This bar joins the two aluminium rails of a trolley's load frame, whose inner faces are 309 mm apart and 40 mm deep, and a removable battery stands on it. The battery's plug sits at the middle of its top face, held by two M4 screws 56 mm apart with locknuts 7 mm across flats. A round sleeve under the plug, 11.6 mm in diameter and 28 mm long, must come out below the bar with the battery's lead. A sponge strip, 280 × 10 mm, lies in front of the plug, which is 18 mm wide. Pushing the battery home presses on the bar with about 100 N. It works outdoors; 300 a year.

The bar must give the plug a flat seat, let its sleeve through, and weld flush to rails 40 mm deep. A 20 × 40 mm hollow section in 6061-T6, laid flat, does all three. Its 40 mm face holds the sponge and the plug side by side, and its 20 mm height is less than the sleeve's 28, so the sleeve ends 8 mm below. The hand's push gives 100 × 309 / 4 = 7.7 N m, which is under 10 MPa.

A 12 mm hole passes through both walls for the sleeve. The plug's screws need nuts on the top wall only, or they would squeeze the hollow bar. So the top wall has 4.5 mm holes, and the bottom wall 11 mm holes through which the nuts go in.

Extruded stock gives the walls of 2.3 mm without machining. The bar is sawn to 309 mm, drilled, TIG-welded with the frame and anodised.

The model, in CadQuery:

```python
"""Lower crossbar. It runs along z, and its top face is on +x."""

import cadquery as cq

SIDES = (1, -1)  # left, right
CLEAR = {3: 3.4, 4: 4.5, 5: 5.5, 6: 6.6, 8: 8.5, 10: 10.5}
RAIL_X = 164.5
RAIL = (20, 40)
RAIL_WALL = 2.3
BASE_HOLES = 56
RAIL_IN = RAIL_X - RAIL[0] / 2


def rail(length):
    w = RAIL[0] / 2
    body = cq.Workplane("XY").box(*RAIL, length).edges("|Z").fillet(1.2)
    cavity = (
        cq.Workplane("XY")
        .box(RAIL[0] - 2 * RAIL_WALL, RAIL[1] - 2 * RAIL_WALL, length)
        .edges("|Z")
        .fillet(0.5)
    )
    body = body.cut(cavity)
    for s in SIDES:
        groove = (
            cq.Workplane("XY")
            .polyline([(s * w, -1), (s * (w - 0.6), 0), (s * w, 1)])
            .close()
            .extrude(length / 2, both=True)
        )
        body = body.cut(groove)
    return body


bottom = cq.Workplane("YZ", origin=(-RAIL[0] / 2, 0, 0))
top = cq.Workplane("YZ", origin=(RAIL[0] / 2, 0, 0))
base_points = [(0, s * BASE_HOLES / 2) for s in SIDES]

result = (
    rail(2 * RAIL_IN)
    .cut(bottom.circle(12 / 2).extrude(RAIL[0]))  # battery lead
    .cut(top.pushPoints(base_points).circle(CLEAR[4] / 2).extrude(-RAIL_WALL))
    .cut(bottom.pushPoints(base_points).circle(11 / 2).extrude(RAIL_WALL))  # the plug's nuts go in here
)
```
